Standard upright for a machine fence, 11 in each cell and 220 a year. It must work in a straight run and at a corner without a second version.

Heights are above the floor.

- A foot plate 15 thick is welded under it. A plastic plug closes the top and adds 3; the total is 1,600.
- Fence panels fit between posts on 1,050 centres, with 990 clear. Each panel edge is held by M6 screws at 450 and 1,260, on the post's centre line.
- Some posts also carry a stop button on one face, on M6 screws at 1,260 and 1,410.

Screws go in from outside only. Assume that a person leans on the top with 400 N and no panel helps. The fence stands indoors and is moved now and then.

The clear width leaves 60 mm for the post, and a corner needs the same both ways, so it is 60 mm square tube. I take S235 with a 3 mm wall, sawn to 1,582 mm, which with foot and plug gives 1,600 mm.

With 400 N at the top, the bending moment at the foot is about 634 N m. The section modulus is about 12,000 mm³, so the stress is near 53 N/mm². The top gives by about 7 mm, which is acceptable for a fence.

A 3 mm wall is thin for an M6 thread that will be undone again, and nobody can hold a nut inside. The holes are therefore 9 mm, for flush rivet nuts.

All four faces are drilled at 450 and 1,260 mm above the floor. Any face can then take a panel, and the same post serves in a run or at a corner. One face has a further hole at 1,410 mm; with the hole at 1,260 mm it carries the stop button. The post is powder coated yellow with its foot.

CAD program (CadQuery, mm):

```python
"""Fence post, from z = 0 on its foot plate, 15 above the floor. One more hole takes a stop button."""

import cadquery as cq

X, Y, Z = cq.Vector(1, 0, 0), cq.Vector(0, 1, 0), cq.Vector(0, 0, 1)
SIDES = (-1, 1)
RIVET_D = 9
FIELD_HOLES = 75
FENCE_H = 1600
FENCE_POST = 60
FENCE_FOOT_T = 15
FENCE_RAILS_Z = (150, 855, 1560)
STILE_SCREWS = [FENCE_RAILS_Z[1] + s * 405 for s in SIDES]
DOOR_SWITCH_Z = STILE_SCREWS[1] + FIELD_HOLES


def hollow_section(w, h, wall, length):
    """A length of cold-formed tube, standing on z = 0."""
    outer = cq.Workplane("XY").rect(w, h).extrude(length).edges("|Z").fillet(2 * wall)
    inner = cq.Workplane("XY").rect(w - 2 * wall, h - 2 * wall).extrude(length).edges("|Z").fillet(wall)
    return outer.cut(inner)


size = FENCE_POST
front = [DOOR_SWITCH_Z + FIELD_HOLES]
back = ()
sides = ()

length = FENCE_H - FENCE_FOOT_T - 3
result = hollow_section(size, size, 3, length)
for way, extra in ((X, front), (Y, sides), (-X, back), (-Y, sides)):
    holes = (
        cq.Workplane(cq.Plane(origin=way * (size / 2), xDir=Z, normal=way))
        .pushPoints([(z - FENCE_FOOT_T, 0) for z in (*STILE_SCREWS, *extra)])
        .circle(RIVET_D / 2)
        .extrude(-3)
    )
    result = result.cut(holes)
```
